This is the tray of a filing drawer: floor and two side walls, for two rows of A4 hanging files, 50 kg in all. There are four per cabinet, 80,000 a year. From the middle, the tray's front and its underside: files hang on edges 330 mm apart, and a centre divider has its own edges at ±10. Hooks reach 9 mm beyond an edge, and files hang 245 deep. Upright faces at ±363.3 leave room for slides 12.7 thick, which want up to 0.8 more; their 4.8 mm rivets sit 66.2 and 448.2 back, 190 up. Front brackets are riveted 16 back, 40 and 230 up. The drawer's back stands 500 back. On the right wall a plastic rail 523 mm long is held by four 4 mm screws, 71.2 to 527.2 back at equal pitch, 95 up. Hands reach over the walls all day.

Floor and walls come from one blank of 0.8 mm DC01, folded and powder coated, so the corners that carry the files need no seam. The tray is 700 mm wide, which leaves 13.3 mm a side for the slides.

The walls are 265 mm high, room for files that hang 245. Just below the top they step in by 10 mm, so the hanging edges stand at ±340, 330 from the divider's. The hooks end at ±349, still within the tray's width. Each edge is folded back on itself, 6 mm deep, so that hands and hooks meet a round edge.

Walls and floor run to 540 mm, 40 behind the back, because the last screw sits at 527.2. The first screw hole is round, 4.5 mm. The other three are slots 9 mm long, since a plastic rail of that length grows and shrinks more than steel. A flange 36 mm high stiffens the floor's front edge. Rivet holes are 5.2 mm before coating.

The part in CadQuery (millimetres):

```python
"""Drawer body."""

import math
import cadquery as cq

T = 0.8
FACE_T = 1
FRAME_T = 1.5
PITCH = 313
GAP = 3
RECESS_D = 20
FILE_SPAN, RAIL_INSET = 330, 10  # A4 hanging files (DIN 821): edges 330 apart, hooks 9 beyond them
BODY_Z = 20
BODY_H = 265
RIM_H = 11
STEP_H = 11
BODY_L, HEM = 540, 6  # walls and floor run on behind the drawer's back; the hanging edges are hemmed
END_W = 36
EAR_Y = 16
EAR_Z = 95
BLIND_HOLE = 5.2
FRONT_H = PITCH - GAP
FRONT_T = RECESS_D + FACE_T + T
WALL_X = FILE_SPAN + 2 * RAIL_INSET
FRONT_RIVETS = [(FRONT_T + EAR_Y, FRONT_H / 2 + s * EAR_Z) for s in (-1, 1)]
SLIDE_Z = BODY_Z + 190
INNER_RIVETS = (88, 470)
BAR_Y = 58
PIN_OFFSET = 3.5
NOSE_GAP = 2.5
PIN_D = 6
RAMP_Z = 100
BOSS_Y = 33
BOSS_Z = 15
BOSS_PITCH = 152
BOSSES = 4
SCREW_CLEAR = 4.5
SCREW_SLOT = 9
RAMP_Y = BAR_Y - PIN_OFFSET + PIN_D / 2 + NOSE_GAP
RAMP_SCREWS = [(BOSS_Y + n * BOSS_PITCH, BOSS_Z) for n in range(BOSSES)]


def folded(workplane, points, t=T):
    """Section of folded sheet: one face runs through the corners, the metal lies on its left, inside radii are t."""
    corners = [cq.Vector(*p) for p in points]
    ways = [(b - a).normalized() for a, b in zip(corners, corners[1:])]
    lefts = [cq.Vector(-way.y, way.x) for way in ways]

    # each bend as start, middle and end of its arc, on either face of the sheet
    face, back = [], []
    for i, corner in enumerate(corners[1:-1]):
        side = 1 if ways[i].cross(ways[i + 1]).z > 0 else -1
        radius = 2 * t if side > 0 else t
        setback = radius * math.tan(ways[i].getAngle(ways[i + 1]) / 2)
        start, end = corner - ways[i] * setback, corner + ways[i + 1] * setback
        centre = start + lefts[i] * (side * radius)
        out = (corner - centre).normalized()
        middle = centre + out * radius
        face.append((start, middle, end))
        back.append((end + lefts[i + 1] * t, middle - out * (side * t), start + lefts[i] * t))

    def run(section, at, bends, last):
        for start, middle, end in bends:
            if (start - at).Length > 1e-6:
                section = section.lineTo(start.x, start.y)
            section = section.threePointArc((middle.x, middle.y), (end.x, end.y))
            at = end
        return section.lineTo(last.x, last.y)

    first, last = corners[0], corners[-1]
    back_first, back_last = first + lefts[0] * t, last + lefts[-1] * t
    section = run(workplane.moveTo(first.x, first.y), first, face, last)
    section = section.lineTo(back_last.x, back_last.y)
    return run(section, back_last, back[::-1], back_first).close()


def mirrored(points):
    """The corners of a symmetric section, from those of one half."""
    return [(-x, y) for x, y in reversed(points)] + points


def wall(x):
    """Corners of a right-hand drawer wall at x: it steps in under the hemmed edge that the files hang on."""
    edge, rim = x - RAIL_INSET, BODY_H - RIM_H
    return [(x, rim - STEP_H), (edge - T, rim), (edge - T, BODY_H - T), (edge + T, BODY_H - T), (edge + T, BODY_H - HEM)]


body = folded(
    cq.Workplane("XZ", origin=(0, 2 * FRAME_T, 0)), mirrored([(WALL_X, 0), *wall(WALL_X)])
).extrude(2 * FRAME_T - BODY_L)

front = folded(cq.Workplane("YZ"), [(0, END_W), (0, 0), (END_W, 0)]).extrude(WALL_X - END_W, both=True)

rivets = (
    cq.Workplane("YZ", origin=(0, -FRONT_T, -BODY_Z))
    .pushPoints([*FRONT_RIVETS, *[(y, SLIDE_Z) for y in INNER_RIVETS]])
    .circle(BLIND_HOLE / 2)
    .extrude(WALL_X + T, both=True)
)

ramp_screws = (
    cq.Workplane("YZ", origin=(WALL_X, RAMP_Y - FRONT_T, RAMP_Z - BODY_Z))
    .pushPoints(RAMP_SCREWS[:1])
    .circle(SCREW_CLEAR / 2)
    .pushPoints(RAMP_SCREWS[1:])  # the long ramp can grow and shrink
    .slot2D(SCREW_SLOT, SCREW_CLEAR)
    .extrude(-T)
)

result = body.union(front).cut(rivets).cut(ramp_screws)
```
